In a small rotor drive, a motor's pinion lies flat and must turn an upright rotor shaft about 4.2 times slower. The pinion is acetal and has 9 teeth of module 0.4, 20° pressure angle, 2.32 mm tip radius and 1.34 mm root radius; its teeth reach from 4.5 to 8.3 mm out from the rotor axis, which its own axis crosses. Heights count from the pinion's axis. The shaft offers a knurled seat of 2.04 mm diameter, which ends at +4.5 mm under a 4.2 mm collar, and a bush 5 mm wide has its top at -2.1 mm. The shaft should be free to sink 0.15 mm before anything meets that bush. The housing's inner radius is 8.3 mm. Torque reaches 4.8 mN·m and speed 8,200 rpm, in one direction only. 1,200,000 gears are needed a year.

38 teeth on 9 give 4.22 to 1. With the shafts at right angles, the teeth stand on the face of a disc and point down at the pinion. They are 0.98 mm high and lie between 7.25 and 7.97 mm radius. Acetal slides well, and moulding forms such teeth without cutting. But the pinion is acetal too, and the two would wear and squeal if they ran dry, so the teeth get a touch of silicone grease at assembly.

The tooth force is 4.8 / 7.6 = 0.63 N. On a mean root 0.85 mm thick and 0.72 mm long it gives about 7 MPa, which is low for acetal. Backlash and tip clearance are 0.18 mm each, to allow for moulded parts and the shaft's end float.

The web is 0.9 mm thick with five 2.8 mm holes. The hub is 6.45 mm long for a straight press fit, with a 1.98 mm bore on the 2.04 mm seat. It is pressed home against the collar, and its lower end then stands 0.15 mm above the bush.

The model, in CadQuery:

```python
"""Crown gear. z = 0 lies 5.3 mm below the pinion's axis."""

from math import acos, cos, pi, radians, tan
import cadquery as cq

THIN = 0.9  # the housing's shoulder over the upper bush
RIB_DRAFT = 0.6
POD = [(9.6, THIN), (9.35, 9.0), (8.3, 12.8), (4.7, 14.2), (4.4, 14.8)]  # (radius, z), from the rim up
POD_TOP = POD[-1][1]
MOTOR_Z = 5.3
MODULE, PINION_TEETH, CROWN_TEETH, PRESSURE_ANGLE, SHIFT = 0.4, 9, 38, 20, 0.3
BACKLASH, TIP_CLEARANCE = 0.18, 0.18  # the backlash comes off the crown's teeth; a little of both is left when the rotor rests on its lower bush
RATIO = CROWN_TEETH / PINION_TEETH
CROWN_IN, CROWN_OUT, CROWN_WEB, CROWN_HUB = 7.25, 8.0, 0.9, 3.6
LOWER_BUSH = (2, 2)
UPPER_BUSH = (3, 3)
BUSH_FLOOR, BUSH_ROOF = 1.2, POD_TOP - THIN  # their shoulders: the rotor's weight presses on the one, its lift on the other
FLOAT_DOWN = 0.15
FLOAT_UP = 0.1
SEAT_D = 2.04
COLLAR_TOP = BUSH_ROOF - UPPER_BUSH[1] - FLOAT_UP
CROWN_HUB_Z = (BUSH_FLOOR + LOWER_BUSH[1] + FLOAT_DOWN, COLLAR_TOP - 1.0)  # the gear is pressed home on the collar


def flank(radius):
    """Pressure angle, and half the angle of a pinion tooth, at that radius."""
    pitch_r, alpha = MODULE * PINION_TEETH / 2, radians(PRESSURE_ANGLE)
    here = acos(min(pitch_r * cos(alpha) / radius, 1))
    thickness = MODULE * (pi / 2 + 2 * SHIFT * tan(alpha))
    return here, thickness / (2 * pitch_r) + (tan(alpha) - alpha) - (tan(here) - here)


PINION_ROOT = MODULE * (PINION_TEETH / 2 + SHIFT - 1) - TIP_CLEARANCE
PINION_TIP = MODULE * (PINION_TEETH / 2 + SHIFT + 1)
CROWN_ROOT_Z = MOTOR_Z + PINION_TIP + TIP_CLEARANCE
CROWN_TIP_Z = MOTOR_Z + PINION_ROOT + TIP_CLEARANCE


def crown_tooth():
    """Each section is the rack tooth that rolls with the pinion at that radius."""
    sections = []
    for radius in (CROWN_IN, (CROWN_IN + CROWN_OUT) / 2, CROWN_OUT - 0.03):
        rolling = radius / RATIO
        angle, half_tooth = flank(rolling)
        half = rolling * (pi / PINION_TEETH - half_tooth) - BACKLASH / 2
        tip, root = (half + (z - MOTOR_Z - rolling) * tan(angle) for z in (CROWN_TIP_Z, CROWN_ROOT_Z))
        points = [(radius, -tip, CROWN_TIP_Z), (radius, tip, CROWN_TIP_Z), (radius, root, CROWN_ROOT_Z), (radius, -root, CROWN_ROOT_Z)]
        sections.append(cq.Wire.makePolygon([cq.Vector(*p) for p in points], close=True))
    return cq.Solid.makeLoft(sections, True)


def make_crown_gear():
    bottom, top = CROWN_HUB_Z
    web_top = CROWN_ROOT_Z + CROWN_WEB
    hub_r, bore_r = CROWN_HUB / 2, (SEAT_D - 0.06) / 2
    draft = tan(radians(RIB_DRAFT))

    # half section of the web and its drafted hub, with the countersunk bore
    body = (
        cq.Workplane("XZ")
        .polyline([
            (bore_r, bottom),
            (hub_r, bottom),
            (hub_r + (CROWN_ROOT_Z - bottom) * draft, CROWN_ROOT_Z),
            (CROWN_OUT, CROWN_ROOT_Z),
            (CROWN_OUT, web_top),
            (hub_r + (top - web_top) * draft, web_top),
            (hub_r, top),
            (bore_r + 0.3 * tan(radians(40)), top),
            (bore_r, top - 0.3),
        ])
        .close()
        .revolve(360, (0, 0, 0), (0, 1, 0))
    )
    windows = (
        cq.Workplane("XY", origin=(0, 0, CROWN_ROOT_Z))
        .polarArray(4.5, 0, 360, 5)
        .circle(1.4)
        .extrude(CROWN_WEB)
    )
    tooth = crown_tooth()
    teeth = cq.Workplane("XY").polarArray(0, 0, 360, CROWN_TEETH).eachpoint(lambda loc: tooth.moved(loc))
    return body.cut(windows).union(teeth)


result = make_crown_gear()
```
